On the front of a tilting camera pod goes a bright trim that makes three lenses read as one face. The pod's face is flat, 7.6 mm ahead of the tilt axis. Measured from that axis and the pod's middle, its outline runs through (±10.5, −14), (±11.2, −3.2), (±13.7, 6.2) and (±10.8, 9.4), with rounded corners. Three 7 mm lenses lie at (0, −6.5) and (±7, 4.6), set back in recesses that will follow your openings. Keep the lower one's view free. The pod has 1.3 mm holes, 1.3 deep, at (0, 0) and (0, 6.5). When the pod turns down, the floor is 17.5 mm below the axis, and nothing may touch it. The trim carries no load but gets fingered. We build 200,000 a year.

The trim is a flat ABS moulding, sprayed silver. Its back is masked, because glue holds better on bare plastic than on paint.

Thickness is set by the swing. At 1.2 mm the bottom corner lies 14 mm below and 8.8 mm ahead of the axis, a radius of 16.5 mm, so it passes the floor with 1 mm to spare.

An upside-down Y separates the lenses: a 2 mm stem between the upper two, and arms a little over 2 mm wide above the lower one. The outer rim is about 1 mm wide, which leaves the openings as large as the outline allows.

Two pegs, 1.2 mm across and 1 mm long, stand on the stem and the junction, where the ribs are wide enough for them. They place the frame while the glue sets. The gate sits on the bottom bar.

The model, in build123d:

```python
"""Face frame."""

import math
from build123d import *

POD_FACE = 8.8
FRAME_DEEP = 1.2
FACE = [(10.5, -14, 2), (11.2, -3.2, 3), (13.7, 6.2, 1.4), (10.8, 9.4, 1.4)]
UPPER_WINDOW = [(1, 1.1, 0.3), (10.5, -1.9, 0.3), (12.6, 6, 0.4), (10.35, 8.4, 0.4), (1, 8.4, 0.3)]
LOWER_WINDOW = [(-9.55, -13, 1), (9.55, -13, 1), (10.1, -3.95, 0.3), (0, -0.9, 0.3), (-10.1, -3.95, 0.3)]
FRAME_PEGS = [(0, 0), (0, 6.5)]


def both(half):
    """A whole outline from the corners of its right half, listed upward."""
    return [*half, *((-x, *rest) for x, *rest in reversed(half))]


def flipped(corners, side):
    return corners if side > 0 else [(-x, *rest) for x, *rest in reversed(corners)]


def outline(corners, z=0.0, inset=0.0, plane=Plane.XY):
    """A closed wire through anticlockwise corners (x, y, radius), moved inward by inset."""
    place = lambda p: plane.from_local_coords((p.X, p.Y, z))
    spots, turns = [Vector(*c[:2]) for c in corners], []
    for k, corner in enumerate(corners):
        a, b = (spots[k] - spots[k - 1]).normalized(), (spots[(k + 1) % len(spots)] - spots[k]).normalized()
        bend, inward = math.atan2(a.cross(b).Z, a.dot(b)), Vector(-a.Y - b.Y, a.X + b.X).normalized()
        tip, hand = spots[k] + inward * (inset / math.cos(bend / 2)), math.copysign(1, bend)
        r = max(corner[2] - hand * inset, 0.15) if len(corner) > 2 and corner[2] else 0
        back = r * abs(math.tan(bend / 2))
        turns.append((tip - a * back, tip + inward * (hand * r * (1 / math.cos(bend / 2) - 1)), tip + b * back, r))
    edges = []
    for (start, middle, end, r), following in zip(turns, turns[1:] + turns[:1]):
        if r:
            edges.append(Edge.make_three_point_arc(place(start), place(middle), place(end)))
        if (following[0] - end).length > 1e-6:
            edges.append(Edge.make_line(place(end), place(following[0])))
    return Wire(edges)


back = POD_FACE - FRAME_DEEP
with BuildPart() as frame:
    with BuildSketch(Plane.XZ.offset(back)):
        add(Face(outline(both(FACE))))
        add([Face(outline(window)) for window in (LOWER_WINDOW, UPPER_WINDOW, flipped(UPPER_WINDOW, -1))], mode=Mode.SUBTRACT)
    extrude(amount=FRAME_DEEP)
    with BuildSketch(Plane.XZ.offset(back)):
        with Locations(*FRAME_PEGS):
            Circle(0.6)
    extrude(amount=-1)

result = frame.part
```
